- Carries a hydraulic valve bank and a control box side by side, about 17 kg together.
- Datum: the table's centre, x across the vehicle and y forward.
- Valve bank: foot 190 x 110 mm, centred at (-113, 5). Four M8 bolts from below at ±77, ±38 about that centre.
- Six hoses leave the bank's foot straight down, at x -40, 0 and 40 and y ±22 about the same centre. Their hexagons are 22 mm across flats.
- Control box: 220 x 230 mm, centred at (102, -12). Four M5 screws from below at ±92, ±62 about its centre.
- Four legs, 45 mm by 35 fore and aft, centred at x ±190, y -112.5 and 107.5.
- Operators lean on its edges. The shop's tumbler takes 300 mm.
- Rain; 200 a year.

Everything fastens from below, so one flat plate does the job. I cut it by laser from 6 mm S235, 436 x 260 mm, which covers all four legs and leaves 5.5 mm outside them at the sides for a weld.

The hoses need an opening. A window of 120 x 88 mm clears the outermost hexagons by at least 7 mm at the sides and 9 mm front and rear. The bank still bears on 35 mm of plate at each end, where its bolts are, with 12.5 mm of steel between bolt hole and window. Holes are 9 mm for the M8 bolts and 5.5 mm for the M5 screws.

The plate is too long for the tumbler. A cutter breaks the outer rim by 0.5 mm on both faces instead, and the corners are rounded at 6 mm.

The model, in OpenSCAD:

```openscad
// Console table. Valve bank and control box are screwed to it; the working hoses drop through its window.

$fn = 96;

DECK_L = 1950;
FRONT_ROW = 1690;
TABLE_X = 228;
TABLE_W = 436;
TABLE_T = 6;
BANK_AT = [115, 1825];
SECTION = 40;
BANK_PORT_Y = 22;
BANK_END_X = 77;
BANK_BOLT_Y = 38;
BOX_AT = [330, 1808];
BOX_SCREWS = [for (x = [-92, 92], y = [-62, 62]) [x, y]];
TABLE_Y = (FRONT_ROW + DECK_L) / 2;
BANK_BOLTS = [for (i = [-1, 1], j = [-1, 1]) [i * BANK_END_X, j * BANK_BOLT_Y]];
EDGE_BREAK = 0.5;
CLEAR_5 = 5.5;
CLEAR_8 = 9;
eps = 0.1;

bank = BANK_AT - [TABLE_X, TABLE_Y];
box = BOX_AT - [TABLE_X, TABLE_Y];

module rounded_rectangle(w, h, r) {
    offset(r = r)
        square([w - 2 * r, h - 2 * r], center = true);
}

// Plate with its outline chamfered on both faces.
module chamfered_plate(w, h, r, t, size) {
    hull() {
        linear_extrude(t)
            rounded_rectangle(w - 2 * size, h - 2 * size, r - size);
        translate([0, 0, size])
            linear_extrude(t - 2 * size)
                rounded_rectangle(w, h, r);
    }
}

module openings() {
    translate(bank) {
        rounded_rectangle(3 * SECTION, 4 * BANK_PORT_Y, 8);
        for (p = BANK_BOLTS)
            translate(p)
                circle(d = CLEAR_8);
    }
    translate(box)
        for (p = BOX_SCREWS)
            translate(p)
                circle(d = CLEAR_5);
}

difference() {
    chamfered_plate(TABLE_W, DECK_L - FRONT_ROW, 6, TABLE_T, EDGE_BREAK);
    translate([0, 0, -eps])
        linear_extrude(TABLE_T + 2 * eps)
            openings();
}
```
